The balls of a one-piece steering bearing go in through a radial hole in its inner ring. Something must then close that hole for the bearing's life, yet come out for overhaul.

- The hole is 10.5 mm in diameter and runs from radius 49 mm, at the ring's bore, to radius 72.5 mm, at its outside. Its axis lies 12 mm above the ring's underside; the ring is 25.5 mm high.
- Leads pass through the ring's bore, so nothing may stand out into it.
- Balls of 10 mm pass the hole's outer end, centred on radius 73.5 mm. Their groove has a 5.3 mm arc and is deepest at radius 68.4 mm.
- The balls run loaded, and must not strike an edge or press on the closure.
- It must not turn or creep in its hole.
- Greased, indoors. One per bearing, 600 bearings a year.

Since no ball may load it, the plug needs no hard track, and plain C45 turned from bar will do. It is 10.46 mm in diameter, a sliding fit in the hole.

The outer end carries its share of the groove, cut at the same 5.3 mm radius but down to radius 68.2 mm. That is 0.2 mm below the ring's own groove at the middle of the plug. The cut is straight and the ring's groove is curved, so the two come level at the hole's edges, but even there the balls clear the plug by 0.1 mm and pass over without resting on it. The end stops at radius 71 mm, behind the ring's outer face. The inner end stops at 50 mm, 1 mm back from the ring's bore.

A 4 mm cross hole at radius 60 mm takes a spring pin driven in through the ring. One pin fixes both depth and angle, and the angle matters because a turned groove would put an edge in the balls' way. There are 6 mm of steel between pin and groove. With the pin out, the plug is free.

The pin has to come out too. In a blind hole, 22 mm deep from the ring's underside, the 20 mm pin would sit 1 mm inside, with nothing to grip and no way in for a punch behind it. So the ring's designer is asked to take this 4 mm hole right through the ring's 25.5 mm. The pin goes in from the underside, and a punch from above drives it out again.

CAD program (OpenSCAD, mm):

```openscad
// Loading plug. Z runs outward along the hole from the bearing's axis, so heights are radii; X points up, parallel to that axis.

$fn = 96;

EDGE = 0.5;
PILOT_PLAY = 0.04;
RACE_D = 147;
RACE_ARC = 5.3;
PLUG_D = 10.5;
PLUG_FROM = 50;
PLUG_TO = 71;
PLUG_PIN = 4;
PLUG_PIN_R = 60;
eps = 0.1;

module loading_plug() {
    r = (PLUG_D - PILOT_PLAY) / 2;
    rotate_extrude()
        polygon([
            [0, PLUG_FROM],
            [r - EDGE, PLUG_FROM],
            [r, PLUG_FROM + EDGE],
            [r, PLUG_TO],
            [0, PLUG_TO]
        ]);
}

difference() {
    loading_plug();

    // its share of the raceway, relieved so that it takes no load
    translate([0, 0, RACE_D / 2])
        rotate([90, 0, 0])
            cylinder(r = RACE_ARC, h = PLUG_D + 2 * eps, center = true);

    translate([0, 0, PLUG_PIN_R])
        rotate([0, 90, 0])
            cylinder(d = PLUG_PIN, h = PLUG_D + 2 * eps, center = true);
}
```
